The plastic tail of a street sweeper comes off for service. Each of its lower corners needs a firm point on the chassis, to which it is screwed from outside.

- Datum: the inside of the plastic corner, at its screw.
- The chassis side plate, of steel, lies about 118 mm inboard, upright and parallel to the machine's long axis.
- The plastic is 4 mm thick there, and faces outward and about 20° to the rear. One M5 × 16 screw comes in square to it.
- No hand or tool reaches behind the corner.
- Allow for 200 N in any direction, from a knock or someone's foot.
- Left and right are mirror images; one shape for both is preferred.
- 600 a year, in road spray.

With nobody able to hold a nut, the thread must be in the stay itself. I cut the stay from 10 mm S235 plate by laser, and tap an M5 hole 14 mm deep into its end. The screw uses 12 mm of that. The piece is welded to the side plate and powder-coated with it.

The end is 20 mm wide, with corners rounded to 6 mm; between them it is cut square to the screw, so the plastic lies flat on it. From there the stay widens to 50 mm at the weld. Pressed down with 200 N, it sees 200 × 118 = 23.6 N m there, or 28 N/mm².

Being flat, with its thread at mid-thickness, the same piece turned over serves the other side.

CAD program (OpenSCAD, mm):

```openscad
// Skirt stay.
//
// Welded on the side plate; a lower corner of the tail skirt is screwed to its end.
// Its origin is on that end's lower edge, 5 under the screw's axis.

$fn = 96;
eps = 0.01;

TAIL_STAY_T = 10;
TAIL_STAY_W = 24;
SCREW = 5;
PITCH = 0.8;
THREAD_DEPTH = 14;

wall = -118.124;                        // x of the side plate's outer face
out_angle = 20.912;                     // the way the skirt faces, from +x

out = [cos(out_angle), sin(out_angle)];
side = [-out.y, out.x] * (TAIL_STAY_W / 2 - 2);
near = side;
far = -side;
near_bend = near - 26 * out;
far_bend = far - 26 * out;


function unit(v) = v / norm(v);

// The arc of radius r that rounds corner p.
function rounded(before, p, after, r) =
    let (a = unit(before - p), b = unit(after - p),
         half = acos(a * b) / 2,
         centre = p + unit(a + b) * r / sin(half),
         start = p + a * r / tan(half) - centre,
         from = atan2(start.y, start.x),
         turn = -sign(cross(a, b)) * (180 - 2 * half),
         steps = ceil($fn * abs(turn) / 360))
    [for (i = [0 : steps]) let (t = from + turn * i / steps) centre + r * [cos(t), sin(t)]];

// A flat face through points [u, v, corner radius].
module outline(points) {
    n = len(points);
    xy = [for (p = points) [p[0], p[1]]];
    polygon([for (k = [0 : n - 1])
        each points[k][2] > 0
            ? rounded(xy[(k + n - 1) % n], xy[k], xy[(k + 1) % n], points[k][2])
            : [xy[k]]]);
}

// A blind thread up z, with the tap drill's run-on and point.
module tapped(size, pitch, depth) {
    core = size - pitch;
    end = depth + 3 * pitch;
    rotate_extrude()
        polygon([[0, -eps], [size / 2, -eps], [size / 2, depth],
                 [core / 2, depth], [core / 2, end], [0, end + 0.3 * core]]);
}

module skirt_stay() {
    difference() {
        linear_extrude(TAIL_STAY_T)
            outline([
                [wall, -30, 0],
                [far_bend.x, far_bend.y, 20],
                [far.x, far.y, 6],
                [near.x, near.y, 6],
                [near_bend.x, near_bend.y, 20],
                [wall, 20, 0]
            ]);
        translate([0, 0, TAIL_STAY_T / 2])
            rotate([0, 90, out_angle + 180])
                tapped(SCREW, PITCH, THREAD_DEPTH);
    }
}

skirt_stay();
```
